The front of a mobile robot rests on a cross beam with a caster at each end, 180 mm from the middle. The beam tilts about a single fore-and-aft pivot. Wanted is the bearing housing that hangs this pivot under the chassis.

Datum: the pivot axis, at the housing's mid-depth.

- Chassis: a flat underside 28 mm above the axis, 4 mm steel with an 8 mm aluminium plate on top. Holes may go anywhere within 50 mm of the middle, except in the plate's notch: 16 mm wide, on the middle line, from 5 mm ahead of the datum to the plate's front edge.
- Pivot: a 20 mm pin in two flanged bronze bushes, 24 mm outside and 20 mm long with the 2 mm flange.
- The beam's mid-plane is 34.5 mm behind the datum; it tilts 2° each way.
- Load: up to 1,200 N upward in braking. As the casters swivel, it acts anywhere from 10 mm behind to 46 mm ahead of the datum.
- Knock: 1 kN rearward at one caster, so 180 N·m about the vertical. The housing must not shift.
- Production: 200 a year.

The knock decides this part: it tries to twist the housing on the chassis. Four M8 screws at (±36, ±9) stand 37 mm from the middle. At 14 kN preload and a friction of 0.15 they hold 4 × 14,000 × 0.15 × 0.037 = 311 N·m, against 180. Two 6 mm dowels, 44 mm apart, set the pivot straight and back up the screws.

I mill the block from 6061-T6, 92 wide, 50 high and 40 deep, so that bore and top face are cut true to each other. The depth puts the bushes' centres 24 mm apart. In braking the front one takes at most 1,200 × (46 + 12) / 24 = 2,900 N, or 7.3 MPa on 20 × 20 mm. The knock is harder on them: 180 N·m over 24 mm puts 7,500 N on each, or 19 MPa, which bronze bears for a moment.

The load can act 26 mm outside the block's front edge, so the rear pair of screws is pulled, by only about 540 N each. The threads are 20 mm deep, as aluminium needs. Below the screws the sides taper in, leaving 10 mm of metal under the bore.

The model, in build123d:

```python
"""Beam block. The pivot's axis is z, which points forward, and y is up; z = 0 is the rear face, 20 mm behind the datum."""

from build123d import *

X, Y, Z = Vector(1, 0, 0), Vector(0, 1, 0), Vector(0, 0, 1)
SIDES = (1, -1)


def four(x, y):
    return [(i * x, j * y) for j in SIDES for i in SIDES]


PITCH = {3: 0.5, 4: 0.7, 5: 0.8, 6: 1, 8: 1.25}
PAN_T = 4
CASTER_H = 100
BLOCK_R = 22
DOWEL = (6, 16)
DOWEL_GRIP = 0.03
BEAM_Z = 72
BEAM_BUSH_D = 24
BEAM_BLOCK_W, BEAM_BLOCK_T, BEAM_BLOCK_SIDE = 92, 40, 36
BEAM_BLOCK_HOLES, BEAM_BLOCK_THREAD, BEAM_BLOCK_DOWELS = four(36, 9), 20, [(s * 22, 0) for s in SIDES]


def outline(corners, radii=0):
    """A closed outline; radii: one for all corners, or one for each."""
    radii = radii if isinstance(radii, (list, tuple)) else [radii] * len(corners)
    with BuildSketch() as sketch:
        with BuildLine():
            Polyline(*corners, close=True)
        make_face()
        for corner, radius in zip(corners, radii):
            if radius:
                fillet(sketch.vertices().sort_by_distance(Vector(*corner))[0], radius)
    face = sketch.face()
    return face if face.normal_at().Z > 0 else -face


def discs(d, points):
    with BuildSketch() as sketch:
        with Locations(*points):
            Circle(d / 2)
    return sketch.sketch


def cut(shape, plane=Plane.XY, depth=None):
    """Cuts the shape, drawn on the plane, to a depth below it or right through the piece."""
    extrude(plane * shape, amount=depth or 2000, dir=-plane.z_dir, both=not depth, mode=Mode.SUBTRACT)


def drill(d, points, plane=Plane.XY, depth=None):
    cut(discs(d, points), plane, depth)


def lathe(profile, plane=Plane.XZ, axis=Axis.Z, mode=Mode.ADD):
    """Revolves a profile of (radius, height) corners."""
    revolve(plane * outline(profile), axis, mode=mode)


def tap(size, points, plane, depth):
    """Blind threads, each with its tapping hole three pitches deeper."""
    core, deep = (size - PITCH[size]) / 2, depth + 3 * PITCH[size]
    for point in points:
        down = Plane(plane.from_local_coords(point), plane.x_dir, plane.z_dir.cross(plane.x_dir))
        lathe([(0, 0), (size / 2, 0), (size / 2, depth), (core, depth), (core, deep), (0, deep + 0.36 * core)], down, Axis(down.origin, down.y_dir), Mode.SUBTRACT)


def dowel_hole(d, points, plane, depth):
    """Blind reamed holes that end in the drill's point."""
    for point in points:
        down = Plane(plane.from_local_coords(point), plane.x_dir, plane.z_dir.cross(plane.x_dir))
        lathe([(0, 0), (d / 2, 0), (d / 2, depth), (0, depth + 0.3 * d)], down, Axis(down.origin, down.y_dir), Mode.SUBTRACT)


def lead_in(d, z, into, at=(0, 0)):
    """A 0.5 mm chamfer at a bore's mouth."""
    plane = Plane((*at, 0), X, -Y)
    lathe([(0, z), (d / 2 + 0.5, z), (d / 2, z + into * 0.5), (0, z + into * 0.5)], plane, Axis((*at, 0), Z), Mode.SUBTRACT)


DOWEL_DEPTH = DOWEL[1] - PAN_T + 2
BEAM_BLOCK_TOP = Plane((0, CASTER_H - BEAM_Z, BEAM_BLOCK_T / 2), X, Y)


def beam_block_outline():
    """The pivot is at the origin; its flat top, on +y, lies against the chassis's underside."""
    top = CASTER_H - BEAM_Z
    half = [(BLOCK_R, -BLOCK_R), (BEAM_BLOCK_W / 2, top - BEAM_BLOCK_SIDE), (BEAM_BLOCK_W / 2, top)]
    return outline(half + [(-x, y) for x, y in half[::-1]], [10, 10, 0, 0, 10, 10])


with BuildPart() as block:
    extrude(beam_block_outline(), amount=BEAM_BLOCK_T, dir=Z)
    drill(BEAM_BUSH_D, [(0, 0)])
    lead_in(BEAM_BUSH_D, 0, 1)
    lead_in(BEAM_BUSH_D, BEAM_BLOCK_T, -1)
    tap(8, BEAM_BLOCK_HOLES, BEAM_BLOCK_TOP, BEAM_BLOCK_THREAD)
    dowel_hole(DOWEL[0] - DOWEL_GRIP, BEAM_BLOCK_DOWELS, BEAM_BLOCK_TOP, DOWEL_DEPTH)

result = block.part
```
